One belt pulley for a robot wrist, 1,500 a year. The belt is an HTD 624-8M, 20 mm wide; its other pulley has 32 grooves and must turn at the same speed. That one has a flange on the outer side only.

Zero is the end face of a 6008 ball bearing's inner ring on our shaft. A housing face 108 mm across ends at the same level and does not turn with the shaft. The belt runs from 8 to 28 mm, and another pulley starts at 33 mm. The shaft has a 40 mm spline from 10.5 mm outward, with 38 teeth of module 1 and 25° flanks. Its groove for a standard 40 mm circlip begins at 24 mm. Peak torque is 34 N m, at about 3,000 rpm.

Equal speed means 32 grooves, so 80.12 mm over the tips. They run from 7 to 29 mm, a millimetre beyond the belt on each side. The partner guides the belt's outer edge, so this pulley has one flange, on the inner side, 86 mm across and 3 mm thick. Between them the two flanges hold the belt.

A 46 mm hub, 4 mm high, rests on the bearing's inner ring and keeps the flange clear of the housing face. The splined bore ends at 24 mm in a 60 mm recess, 5 mm deep. The circlip sits in there, so nothing stands out toward the next pulley.

The belt pulls with only 34 N m / 40.7 mm = 835 N. Plain C45 is strong enough, and blackening will do against rust. The blank is turned, the grooves are cut with an end mill and the spline is broached.

The part in build123d (millimetres):

```python
"""Pivot pulley."""

import math
from functools import cache
from typing import NamedTuple
from build123d import *

PZ = (0, 0, 1)
DRILL_POINT = 0.3  # length of a 118 degree point, in diameters


class Round(NamedTuple):
    """A turned shape along z."""
    outside: list  # (diameter, z)
    inside: list = ()
    grooves: list = ()  # (diameter, from, to)
    splines: list = ()  # (size, from, to): involute, module 1
    holes: list = ()
    standard: bool = False  # its splines are to DIN 5480


def polar(r, angle):
    return r * math.cos(math.radians(angle)), r * math.sin(math.radians(angle))


def steps(z, *lengths):
    """Outline points of cylinders in a row from z on, each given as (diameter, end). A slight step is a lead-in taper."""
    starts = [z, *(end + LEAD_IN * (0 < abs(d - following) < 0.5) for (d, end), (following, _) in zip(lengths, lengths[1:]))]
    return [point for start, (d, end) in zip(starts, lengths) for point in ((d, start), (d, end))]


LEAD_IN = 1
EDGE = 0.5
SPLINE_PLAY = 0.03
SPLINE_ANGLE, DIN_5480_TEETH = 25, {25: 24, 40: 38, 55: 54}
BELT_PITCH = 8
SMALL_PULLEY, LARGE_PULLEY, CHEEK_PULLEY = 24, 30, 32
SMALL_D, LARGE_D, CHEEK_D = (round(n * BELT_PITCH / math.pi - 1.37, 2) for n in (SMALL_PULLEY, LARGE_PULLEY, CHEEK_PULLEY))
GROOVES = [(2.68, 0.62, 11.3, 0.87), (2.63, 0.98, 7, 1.02)]  # ISO 13050 H8M, to 27 teeth and above: root radius, depth of its centre, flank angle, tip radius
CARTRIDGE_END = 104
PULLEY_L = 29
CHEEK_FLANGE_D = 86
NARROW_TEETH_AT = (7, PULLEY_L)
PIVOT_CLIP_AT = 128
PIVOT_PULLEY = Round(steps(0, (46, 4), (CHEEK_FLANGE_D, 7), (CHEEK_D, PULLEY_L)), steps(0, (36, PIVOT_CLIP_AT - CARTRIDGE_END), (60, PULLEY_L)))


def outline(points, plane=Plane.XY, radius=0):
    """A sketch of straight sides, with its corners rounded."""
    clockwise = sum(a[0] * b[1] - a[1] * b[0] for a, b in zip(points, [*points[1:], points[0]])) < 0
    with BuildSketch(plane) as sketch:
        Polygon(*(points[::-1] if clockwise else points), align=None)
        if radius:
            fillet(sketch.vertices(), radius)
    return sketch.sketch


def spin(points, on=Plane.XY, mode=Mode.ADD):
    """Revolves points (radius, z) about the z of a face."""
    revolve(outline(points, Plane(on.origin, on.x_dir, -on.y_dir)), Axis(on.origin, on.z_dir), mode=mode)


def disc(d, z0, z1, on=Plane.XY, bore=0, mode=Mode.ADD):
    spin([(bore / 2, z0), (d / 2, z0), (d / 2, z1), (bore / 2, z1)], on, mode)


def cut_disc(d, z0, z1, on=Plane.XY, bore=0):
    disc(d, z0, z1, on, bore, Mode.SUBTRACT)


@cache
def hole_cutter(d, depth, drill_d, drill_depth, through, sink):
    points = [(0, sink[1]), (sink[0] / 2, sink[1]), (sink[0] / 2, 0), (d / 2, 0)] if sink else [(0, 0.2), (d / 2, 0.2)]
    if through:
        points += [(d / 2, depth + 0.2), (0, depth + 0.2)]
    else:
        points += [(d / 2, depth), *([(drill_d / 2, depth), (drill_d / 2, drill_depth)] if drill_d < d else []), (0, drill_depth + DRILL_POINT * drill_d)]
    mouth = 4 if sink else 2
    with BuildPart() as cutter:
        spin(points[:mouth] + [(r, -z) for r, z in points[mouth:]])
    return cutter.part


def drill(*sets):
    cutters = [place * hole_cutter(h.d, h.depth, h.drill_d(), h.drill_depth(), h.through, h.sink) for h in sets for place in h.places()]
    if cutters:
        add(cutters, mode=Mode.SUBTRACT)


def profile(shape):
    """The closed half section (radius, z) of a turned shape, with its square outer corners broken."""
    out = [(d / 2, z) for d, z in shape.outside]
    bore = [(d / 2, z) for d, z in shape.inside] or [(0, out[0][1])]
    if bore[-1][1] < out[-1][1]:
        bore += [(0, bore[-1][1]), (0, out[-1][1])]
    loop, points = list(dict.fromkeys(out + bore[::-1])), []
    for a, b, c in zip([loop[-1], *loop], loop, [*loop[1:], loop[0]]):
        u, v = Vector(b) - Vector(a), Vector(c) - Vector(b)
        size = min(EDGE, u.length / 2, v.length / 2)
        if b[0] and u.normalized().cross(v.normalized()).Z > 0.999 and size > 0.3:
            points += [(p.X, p.Y) for p in (Vector(b) - u.normalized() * size, Vector(b) + v.normalized() * size)]
        else:
            points.append(b)
    return points


def involute(angle):
    return math.tan(angle) - angle


def flanks(module, teeth, pressure, thinning, root, tip, count=3):
    """For each tooth, points up its one flank and down the other. The first tooth lies on x."""
    r, pressure = module * teeth / 2, math.radians(pressure)
    half = lambda q: (math.pi * module / 2 - thinning) / (2 * r) + involute(pressure) - involute(math.acos(min(1, r * math.cos(pressure) / q)))
    start = max(root, r * math.cos(pressure) - 0.1)
    radii = [root] * (start > root) + [start + (tip - start) * k / (count - 1) for k in range(count)]
    return [[polar(q, 360 * k / teeth + side * math.degrees(half(q))) for q in radii[::-side]] for k in range(teeth) for side in (-1, 1)]


def all_round(pitch, count):
    """The face inside a line that is repeated about z."""
    with BuildSketch() as sketch:
        make_face([edge for k in range(count) for edge in (Rot(0, 0, 360 * k / count) * pitch).edges()])
    return sketch.sketch


@cache
def toothed(*tooth_data):
    rise, fall, following = flanks(*tooth_data)[:3]
    with BuildLine() as tooth:
        ThreePointArc(*rise[-3:])
        Line(rise[-1], fall[0])
        ThreePointArc(*fall[:3])
        Polyline(*fall[2:], *following[:-2])
    return all_round(tooth.line, tooth_data[1])


def cut_teeth(tooth_data, z0, z1):
    wheel = toothed(*tooth_data)
    with BuildSketch(Plane.XY.offset(z0)) as gaps:
        Circle(tooth_data[-1] + 1)
        add(wheel, mode=Mode.SUBTRACT)
    extrude(gaps.sketch, z1 - z0, dir=PZ, mode=Mode.SUBTRACT)


def hobbed(module, teeth, pressure, thinning):
    """Module, teeth, pressure angle, thinning, root radius and tip radius."""
    r = module * teeth / 2
    return module, teeth, pressure, thinning, r - 1.25 * module, r + 1.03 * module


def din_5480(size, play, root, tip):
    teeth = DIN_5480_TEETH[size]
    shift = (size - teeth - 1.1) / 2
    return 1, teeth, 30, play - 2 * shift * math.tan(math.radians(30)), root, tip


def socket_teeth(size, standard=False):
    return din_5480(size, -SPLINE_PLAY, size / 2 - 1.15, size / 2) if standard else (1, size - 2, SPLINE_ANGLE, -SPLINE_PLAY, size / 2 - 2.15, size / 2)


def spline_socket(size, z0, z1, standard=False):
    extrude(Plane.XY.offset(z0) * toothed(*socket_teeth(size, standard)), z1 - z0, dir=PZ, mode=Mode.SUBTRACT)


def turn(shape):
    spin(profile(shape))
    for d, z0, z1 in shape.grooves:
        cut_disc(d + 12, z0, z1, bore=d)
    for size, z0, z1 in shape.splines:
        cut_teeth(din_5480(size, SPLINE_PLAY, size / 2 - 1.1, size / 2) if shape.standard else hobbed(1, size - 2, SPLINE_ANGLE, SPLINE_PLAY), z0, z1)
    drill(*shape.holes)


def groove_side(d, count, away=0):
    """Half the groove on x, or the line that runs away from it: the root, both ends of the flank, the middle and the end of the tip's round, and that round's centre."""
    root, sunk, flare, tip = GROOVES[count > 27]
    centre, along, into = Vector(d / 2 - sunk, 0), Vector(polar(1, flare)), Vector(polar(1, flare + 90))
    foot = centre + into * (root + tip)
    corner = foot + along * (math.sqrt((d / 2 - tip) ** 2 - foot.dot(into) ** 2) - foot.dot(along))
    rounding = (corner + side.normalized() * (tip + away) for side in (-into, corner.normalized() - into, corner))
    return [(p.X, p.Y) for p in (centre - Vector(root - away, 0), centre + into * (root - away), *rounding, corner)]


@cache
def pulley_outline(d, count):
    root, *side, _ = groove_side(d, count)
    groove = [Vector(p) for p in (*((x, -y) for x, y in side[::-1]), root, *side)]
    with BuildLine() as pitch:
        for first in (0, 3, 6):
            ThreePointArc(*groove[first:first + 3])
        for first in (2, 5):
            Line(*groove[first:first + 2])
        ThreePointArc(groove[-1], polar(d / 2, 180 / count), groove[0].rotate(Axis.Z, 360 / count))
    return all_round(pitch.line, count)


def belt_grooves(d, count, z0, z1):
    wheel = pulley_outline(d, count)
    with BuildSketch(Plane.XY.offset(z0)) as grooves:
        Circle(d / 2 + 1)
        add(wheel, mode=Mode.SUBTRACT)
    extrude(grooves.sketch, z1 - z0, dir=PZ, mode=Mode.SUBTRACT)


shape = PIVOT_PULLEY
d = CHEEK_D
count = CHEEK_PULLEY
teeth_at = NARROW_TEETH_AT
spline = 40
standard = False

with BuildPart() as wheel:
    turn(shape)
    belt_grooves(d, count, *teeth_at)
    spline_socket(spline, 0, PULLEY_L, standard)

result = wheel.part
```
